Each drive wheel of our serving robot hangs in a block that slides up and down. Please design the block; 300 a year.

Datum: the wheel axle's axis, midway between two upright posts that stand 36 ahead and 36 behind. Plastic bushes run on the posts. They are 16.09 outside, are pressed in from above over a length of 48, and have a flange whose underside is 21 above the axis. A rubber stop waits 37 below the axis at mid travel, and the block must touch it after 10 of drop.

The axle is 17 round with flats 14 apart, above and below, over 34.4 of length. It must come out downward. A steel clamp, 33.6 by 44 and 10 thick, presses on the lower flat with four M5 screws, 18 by 30 apart. Keep within 19 outboard and 22 inboard of the posts' line.

Loads: 370 N at the tyre, 46 outboard, and 13 N m of motor torque. Floor water may reach it.

Two bores and an axle seat must agree with each other, so the carrier is one block milled from two sides. I take 6061-T6, which bears the floor water uncoated. A casting would need the same cuts, plus a pattern.

The block is 34 wide, 100 long and 48 high. Its underside lies 27 below the axis, which gives the 10 of drop to the stop. The 48 also gives the bushes length against the tilting moment, 370 N × 46 mm = 17 N m.

From below, a slot 17.2 wide takes the axle, whose upper flat bears on the slot's roof. Above that roof 14 of metal remains. A wider pocket, 46 long, takes the clamp. Its roof lies 1 above the lower flat, so the screws squeeze the axle and not the block. The torque works on a flat only 9.6 wide, at a lever of about 6, which makes some 2 kN. Four M5 threads, 12 deep, hold that shut.

The model, in CadQuery:

```python
"""Wheel carrier. z = 0 is its underside, 27 below the axle's axis; x runs along the axle. AXLE_Z and CARRIER_Z are heights over the floor."""

import cadquery as cq

WHEEL_D = 170
AXLE_Z = WHEEL_D / 2
AXLE_D = 17
AXLE_AF = 14
POST_Y = 36
CARRIER_W, CARRIER_L, CARRIER_H, CARRIER_Z, CARRIER_R = 34, 100, 48, 58, 5
CLAMP_L = 44
CLAMP_GAP = 1
CLAMP_SCREWS = [(x, y) for x in (-9, 9) for y in (-15, 15)]
POCKET_L, POCKET_H = CLAMP_L + 2, AXLE_Z - AXLE_AF / 2 + CLAMP_GAP - CARRIER_Z
SLOT_W, SLOT_H, CLAMP_THREAD = AXLE_D + 0.2, AXLE_Z + AXLE_AF / 2 - CARRIER_Z, 12
BUSH_D = 16
LOW = (True, True, False)


def tapped(d, pitch, depth):
    """A blind tapped hole that goes up from z = 0, with the tap drill's run-on and point."""
    core, floor = (d - pitch) / 2, depth + 3 * pitch
    return (
        cq.Workplane("XZ")
        .polyline([(0, 0), (d / 2, 0), (d / 2, depth), (core, depth), (core, floor), (0, floor + 0.6 * core)])
        .close()
        .revolve(360, (0, 0), (0, 1))
    )


carrier = (
    cq.Workplane("XY")
    .box(CARRIER_W, CARRIER_L, CARRIER_H, centered=LOW)
    .edges("|Z")
    .fillet(CARRIER_R)
    .faces(">Z")
    .workplane(origin=(0, 0, CARRIER_H))
    .pushPoints([(0, POST_Y), (0, -POST_Y)])
    .cskHole(BUSH_D, BUSH_D + 2 * 0.5, 90)
    .cut(cq.Workplane("XY").box(CARRIER_W, POCKET_L, POCKET_H, centered=LOW))
    .cut(cq.Workplane("XY").box(CARRIER_W, SLOT_W, SLOT_H, centered=LOW))  # the axle's upper flat bears on its roof
)
for x, y in CLAMP_SCREWS:
    carrier = carrier.cut(tapped(5, 0.8, CLAMP_THREAD).translate((x, y, POCKET_H)))

result = carrier
```
